Design a disposable 1250 µL pipette tip, 86 mm long. We need 48 million a year, so every milligram and second counts.

Measure everything down from the mouth. The pipette's cone needs a socket 7.4 mm across at the top, narrowing 0.07 mm per mm for 13 mm; the cone's end stops 9 mm down, pushed in with 26 N. Keep at least 5 mm of air under it at full volume. The collar must be 8.4 to 8.8 mm across and 9 to 12 mm high.

Between uses the tip hangs upright in a 7.9 mm hole with a 0.5 mm deep lead-in, 40° from the axis. The deck takes the 26 N through that lead-in. Neighbouring tips are 9 mm away, and each must lift out freely.

Users check volumes by eye. The sample touches the bore and the point. Tips are steamed once at 121 °C and never reused.

Medical polypropylene, unpigmented, suits the sample and the steam, and it fills thin walls. At 48 million a year I want a many-cavity tool with no slides, so every outside feature has to draw or strip.

The wall is an even 0.55 mm, thinning to 0.35 mm at the point, around a 0.8 mm orifice. The long barrel narrows by about 0.5° a side, which frees it from the cavity. Full volume reaches 23 mm below the mouth, leaving 14 mm of air under the cone.

A solid collar would be thick and slow to cool. I use a 2 mm band, 8.65 mm across, with eight ribs 1.6 mm wide below it. Neighbours clear each other by 0.35 mm. The ribs end just over 11 mm down in the same 40° cone as the hole, so they centre the tip and carry the push.

Five graduations are rings only 0.05 mm high, low enough to strip out. The gate goes on the band, off the sealing bore.

CAD program (OpenSCAD, mm):

```openscad
// Tip. Origin level with the deck. The collar's ribs end in the cone of the seat; each graduation is a fine ring.

$fn = 96;
eps = 0.01;

rib_draft = 0.5;
hole_d = 7.9;
seat_h = 0.5;  // each hole's lead-in is the seat of its tip
seat_angle = 40;
deck_t = 1.4;
tip_l = 86;
collar_h = 11;
collar_d = 8.65;
shoulder_d = 8.45;
band_h = 2;
socket_d = 7.4;
socket_taper = 0.07;
socket_depth = 13;
lead_in = 0.5;
// [depth below the mouth, diameter]
bore = [[0, socket_d], [socket_depth, socket_d - socket_taper * socket_depth], [60, 5.6], [80, 1.5], [tip_l, 0.8]];
tip_wall = 0.55;
point_wall = 0.35;
collar_ribs = 8;
collar_rib = 1.6;
marks_ul = [1250, 1000, 750, 500, 250];
mark_out = 0.05;
mark_h = 0.6;
seat_r = hole_d / 2 + seat_h * tan(seat_angle);

function bore_r(depth) = lookup(depth, bore) / 2;

// Depth below the mouth at which the tip holds this volume.
function level(microlitres, step = 0.01, depth = tip_l) =
    microlitres > 0
        ? level(microlitres - PI * pow(bore_r(depth - step / 2), 2) * step, step, depth - step)
        : round(depth * 10) / 10;

// A drafted rib from top down to foot.
module hanging(length, width, top, foot = 0) {
    height = top - foot;
    inset = 2 * height * tan(rib_draft);
    translate([0, 0, top])
        mirror([0, 0, 1])
            linear_extrude(height = height, scale = [1 - inset / length, 1 - inset / width])
                square([length, width], center = true);
}

// A solid about the tip's axis, from [radius, depth] pairs that run from mouth to point.
module turned(outline) {
    closed = [[0, outline[0][1]], each outline, [0, outline[len(outline) - 1][1]]];
    rotate_extrude()
        polygon([for (p = closed) [p[0], collar_h - p[1]]]);
}

module tip_bore() {
    mouth_r = socket_d / 2 + 0.15;
    turned([
        [mouth_r, -eps],
        [mouth_r, 0],
        [bore_r(lead_in), lead_in],
        for (i = [1 : len(bore) - 1]) [bore[i][1] / 2, bore[i][0]],
        [bore_r(tip_l), tip_l + eps]
    ]);
}

// [depth, height above the barrel]
rings = [
    for (volume = marks_ul)
        let (depth = level(volume))
            for (step = [-1 : 1]) [depth + step * mark_h / 2, step == 0 ? mark_out : 0]
];
// all graduations lie between the socket and the taper to the point
barrel = [
    for (p = [[band_h, 0], [bore[1][0], 0], each rings, [bore[2][0], 0], [bore[3][0], 0]])
        [bore_r(p[0]) + tip_wall + p[1], p[0]]
];
shoulder = [for (r = [shoulder_d / 2, socket_d / 2]) [r, collar_h + (seat_r - r) / tan(seat_angle)]];
band = [collar_d / 2 - 0.02, band_h];

module tip() {
    difference() {
        union() {
            intersection() {
                for (i = [0 : collar_ribs / 2 - 1])
                    rotate([0, 0, (i + 0.5) * 360 / collar_ribs])
                        hanging(2 * collar_d, collar_rib, collar_h - band_h + eps, -deck_t);
                turned([[band[0], band_h - eps], band, each shoulder]);
            }
            turned([[collar_d / 2, 0], band, each barrel, [bore_r(tip_l) + point_wall, tip_l]]);
        }
        tip_bore();
    }
}

tip();
```
